Inside a closed dining table, the folded extension leaf has to rest on something. The same piece guides the leaf's lower panel as it slides in.

- Datum: middle of the table, underside of the top; heights run down.
- The folded leaf is 400 mm wide. Its lower face comes to rest at height 74, on 2 mm of felt that wraps round this part's upper edges.
- The part is centred on y = 130 and crosses under two rails, at x = ±229. They are 22 mm thick, and their lower edges are at height 76.
- The panel's underside drags across it at each folding and must not be marked.
- Leaf weight is about 100 N, all of which may bear here for a moment.
- Knees need the space from height 105 down.
- One to a table, 2,000 a year.

Beech strip, 50 x 20 mm and 520 mm long, does this in one plain piece. It spans both rails and runs 20 mm past their outer faces, which keeps the screws 31 mm from its ends.

With 100 N midway between the rails, the moment is 11.5 Nm and the stress about 3.7 MPa, with the rounded edges allowed for. The 20 mm thickness brings the underside to height 96, which leaves 9 mm above the knee limit.

All four long edges are rounded at 6 mm. The felt can then bend round them without a crease, and the panel slides over a curve and not a corner.

Two 4 mm screws go up into each rail, 26 mm apart. Their heads are countersunk in the underside, so nothing stands out toward the knees. The section is constant: the strip is moulded, sawn to length and drilled in a jig.

The part in CadQuery (millimetres):

```python
"""Leaf support. Its origin is the middle of its upper face, at height 76 and y = 130 in the table; z runs up."""

import cadquery as cq

SCREW_HOLE = {4: (4.5, 9, 10), 5: (5.5, 11, 12)}  # clearance, countersink, counterbore
RAIL_IN = 218
RAIL_T = 22
RAIL_X = RAIL_IN + RAIL_T / 2
SUPPORT_L = 520
SUPPORT_W = 50
SUPPORT_T = 20
SUPPORT_R = 6
SUPPORT_SCREW_Y = 13

clear, sink, _ = SCREW_HOLE[4]

support = (
    cq.Workplane("XY", origin=(0, 0, -SUPPORT_T))
    .box(SUPPORT_L, SUPPORT_W, SUPPORT_T, centered=(True, True, False))
    .edges("|X")
    .fillet(SUPPORT_R)
)

# The screws go in from below
underside = cq.Plane(origin=(0, 0, -SUPPORT_T), xDir=(1, 0, 0), normal=(0, 0, -1))
support = (
    support.copyWorkplane(cq.Workplane(underside))
    .rarray(2 * RAIL_X, 2 * SUPPORT_SCREW_Y, 2, 2)
    .cskHole(clear, sink, 90)
)

result = support
```
